- Second of two pistons in line that free a spindle's tool. It adds its thrust to the first and leads air to its own rear side.
- Datum: the front piston's rear face, z = 0, rearward, at rest.
- An M12 coarse bolt comes through the front piston to z = 22, pulling the two together. It has a 5 mm air bore, open at the rear, and a 3 mm cross hole at z = 3.
- Fixed wall between the stages: z = 7 to 19, with a 20 mm bore and a 3 mm thick O-ring centred at z = 12.
- Cylinder behind the wall: 98 mm bore, sealed by a 92.5 × 3 mm O-ring. Its cap stops the piston's rear face at z = 41.
- Stroke: 10 mm forward, ended by the front piston.
- Air at up to 6 bar enters between front piston and wall; the space behind the wall is vented.
- Thrust: 7,543 mm² × 0.6 MPa = 4.5 kN.
- Yearly: 1,500.

The thrust must cross a sealed wall, so the piston is a disc with a hollow stem.

- **Stem:** 19.85 mm across and 30 mm long. At full stroke the disc is still 1 mm clear of the wall, and the front piston's stop takes the load.
- **Air way:** a 3 mm hole crosses the stem 3 mm from its end. It starts ahead of the wall's O-ring and only moves away from it, so it never cuts the ring at work. At assembly, though, the stem goes through the ring from behind and the hole crosses it. A plain stem would squeeze the ring by 0.35 mm against the hole's mouths, whose edges can nick it. So the first 5 mm are necked to 18.85 mm: the free ring in its groove is 19.15 mm across inside, and clears the neck by 0.15 mm all round. Behind the hole, an 18° cone spreads the ring onto the full stem; it ends at z = 6.5, still ahead of the wall. Beside the hole the neck keeps 110 mm², slightly more than the stem's end. Inside, a 14 mm bore leaves 1 mm round the bolt, and air finds the bolt's own hole at any angle. A 10.2 mm bore lets it out at the rear.
- **Stem end:** after its chamfer, 108 mm² carry the 4.5 kN, or 42 MPa. Aluminium 6061-T6 yields at about 276 MPa, which leaves 25 kN at most for the bolt's preload. The 40 kN usual for an M12 bolt of class 8.8 would crush the stem's end, so this one is tightened to only 25 N·m, about 10 kN, and its thread takes locking compound.
- **Disc:** 11 mm thick, with a 4.15 mm groove in the middle. The 3 mm ring has 2.65 mm of depth to the bore, a squeeze of 12%.

Stem, rim and groove are turned in one chucking, so they share one axis. Hard anodising protects the sliding faces.

The part in OpenSCAD (millimetres):

```openscad
// Rear piston. Its hollow stem leads the air from the first stage to the second.

$fn = 180;
eps = 0.01;

PISTON_D = 98;
PISTON_T = 11;
PISTON_PLAY = 0.15;
STEM_D = 20;
STEM_L = 30;
NECK_D = 18.85;  // keeps the air way's mouths off the wall's O-ring at assembly
NECK_L = 5;
LEAD_L = 1.5;  // cone that spreads the O-ring onto the stem
GALLERY_D = 14;
GALLERY_L = 6;
SEAL_GROOVE_W = 4.15;
SEAL_GROOVE_DEPTH = 2.65;
STEM_THREAD_D = 12;
STEM_THREAD_CORE = 10.2;  // tapping drill for M12 x 1.75
STEM_THREAD_END = 25;
AIR_WAY_D = 3;
PISTON_BEVEL = 0.5;
STEM_BEVEL = 0.3;

end = STEM_L + PISTON_T;

module bore(d, z0, z1) {
    translate([0, 0, z0]) cylinder(d = d, h = z1 - z0);
}

// Revolves a half section whose corners are [diameter, z].
module turned(corners) {
    rotate_extrude() polygon([for (c = corners) [c[0] / 2, c[1]]]);
}

module groove(outer, inner, z0, width) {
    turned([[inner, z0], [outer, z0], [outer, z0 + width], [inner, z0 + width]]);
}

module piston_seal_groove(middle) {
    groove(PISTON_D, PISTON_D - 2 * SEAL_GROOVE_DEPTH, middle - SEAL_GROOVE_W / 2, SEAL_GROOVE_W);
}

module body() {
    stem = STEM_D - PISTON_PLAY;
    head = PISTON_D - PISTON_PLAY;
    turned([
        [0, 0],
        [NECK_D - 2 * STEM_BEVEL, 0],
        [NECK_D, STEM_BEVEL],
        [NECK_D, NECK_L],
        [stem, NECK_L + LEAD_L],
        [stem, STEM_L],
        [head - 2 * PISTON_BEVEL, STEM_L],
        [head, STEM_L + PISTON_BEVEL],
        [head, end - PISTON_BEVEL],
        [head - 2 * PISTON_BEVEL, end],
        [0, end]
    ]);
}

difference() {
    body();
    bore(GALLERY_D, -eps, GALLERY_L);
    bore(STEM_THREAD_D, -eps, STEM_THREAD_END);
    bore(STEM_THREAD_CORE, -eps, end + eps);
    piston_seal_groove(STEM_L + PISTON_T / 2);

    // air way
    translate([0, 0, GALLERY_L / 2])
        rotate([0, 90, 0])
            cylinder(d = AIR_WAY_D, h = STEM_D + 1, center = true);
}
```
